- The piece passes the upward force of a robot's wheel suspension from a rubber ring into the plate above, once the travel is used up.
- Datum: the base plate's top face. A 9.98 mm upright rod runs through the piece.
- Below: the rubber ring, 16 mm outside, 9.5 mm bore, its top 62 mm over the datum.
- Above: the flat underside of a bridge plate at 98 mm.
- Around it: a coil spring with a 19.2 mm bore, which must not rub.
- Load: up to 195 N in compression, when the robot leans on one wheel.
- Dry, indoors.
- Quantity: 480 a year.

This is a plain spacer, so it is sawn from stock tube and needs only deburring at both ends: a burr would cut into the rubber, or keep the sleeve from sitting flat on the plate. The length is the distance it fills, 98 − 62 = 36 mm.

The 16 mm outside diameter matches the rubber ring and leaves 1.6 mm to the spring all round. A 2.5 mm wall gives an 11 mm bore, 0.5 mm clear of the rod on each side, so the sleeve drops on freely.

The load is small: 195 N on 106 mm² is 1.8 MPa. The wall is there to give the rubber a broad ring to press on. Aluminium 6061 stays bare indoors.

The model, in build123d:

```python
"""Stop sleeve. Stands between a bump stop (the rubber ring) and the bridge.

z = 0 is its lower end, 62 above the base plate's top face; the heights below count from the floor, where that face is at DECK.
"""

from build123d import *

CASTER_H = 70
BASE_T = 4
DECK = CASTER_H + BASE_T
CARRIER = (36, 100, 44)
CARRIER_LOW = 87
CARRIER_TOP = CARRIER_LOW + CARRIER[2]
BRIDGE_Z = 172
DROOP, BUMP = 10, 2  # a wheel follows a dip of 10, and bears rigidly once the body has heeled 1.3 degrees
BUSH_FLANGE = 1
STOP_D = 16
SLEEVE_WALL = 2.5
STOP_T, BUMP_Z = CARRIER_LOW - BUSH_FLANGE - DROOP - DECK, CARRIER_TOP + BUSH_FLANGE + BUMP
SLEEVE_L = BRIDGE_Z - BUMP_Z - STOP_T
UP = (Align.CENTER, Align.CENTER, Align.MIN)
outside = STOP_D
inside = STOP_D - 2 * SLEEVE_WALL
length = SLEEVE_L

with BuildPart() as tube:
    Cylinder(outside / 2, length, align=UP)
    Hole(inside / 2)

result = tube.part
```
